This part guides the armature of a breaker's short-circuit release and insulates it from the coil around it. Measure from the inner face of the near yoke leg, x = 0, along the coil's axis.

- Core: 4.14 mm diameter, fixed, from x 0 to 7.4.
- Armature: 3.9 mm diameter, 9 mm long. It rests 2 mm from the core, against this part, and must slide freely; a spring of 1 to 2 N returns it.
- Coil bore: 6.0 mm.
- Far yoke leg: x 17.2 to 18.4, with a 5.8 mm hole. The part goes in through this hole and must stay put in it.
- A case rib stands across the axis at x 19.6.
- Yearly need: 60,000.

Between a 4.14 mm core and a 6.0 mm coil there is room for a wall of about 0.8 mm. That suits moulded PBT-GF30, which insulates and keeps its bore in damp air.

The outside is 5.86 mm: 0.14 mm free in the coil, 0.06 mm tight in the yoke's hole. A 7.4 mm flange stops against the yoke's outer face, and its 1 mm thickness ends 0.2 mm short of the case rib, which backs it up.

The far end is closed. Its floor at x 18.4 is the armature's rest stop and so sets the 2 mm gap: 7.4 + 2 + 9 = 18.4.

The bore is 4.2 mm over the core and narrows to 4.04 mm at the closed end. That taper lets the core pin of the mould draw out, and leaves the armature 0.14 mm of play at its tightest, before the part is pressed in. The yoke's hole then squeezes the bore there by about the 0.06 mm that it is tight: 0.14 - 0.06 = 0.08 mm is left, and the armature still slides.

The part in build123d (millimetres):

```python
"""Coil tube. The coil's axis is z here, and the brief's x = 0 lies at z = 1.6 (NECK_LONG).
TUBE_X counts from another zero; only the difference of its two numbers is used."""

from build123d import *

TUBE_D = 5.8
TUBE_BORE = 4.2
TUBE_X = (3, 23)
CORE_LONG = 9
NECK_LONG = 1.6
Y = Plane.XZ


def poly(*corners):
    """A closed outline; a corner's third number is its radius."""
    with BuildSketch() as sketch:
        Polygon(*[c[:2] for c in corners], align=None)
        for x, y, radius in (c for c in corners if len(c) == 3):
            fillet(sketch.vertices().sort_by_distance((x, y, 0))[0], radius)
    return sketch.face()


def round_piece(*profile):
    with BuildPart() as piece:
        revolve(Y.location * poly(*profile), Axis.Z)
    return piece.part


long, out, bore = TUBE_X[1] - TUBE_X[0], TUBE_D / 2 + 0.03, TUBE_BORE / 2

result = round_piece((bore, NECK_LONG), (out, NECK_LONG), (out, long), (3.7, long), (3.7, long + 1), (0, long + 1), (0, long), (bore - 0.08, long), (bore, CORE_LONG))
```
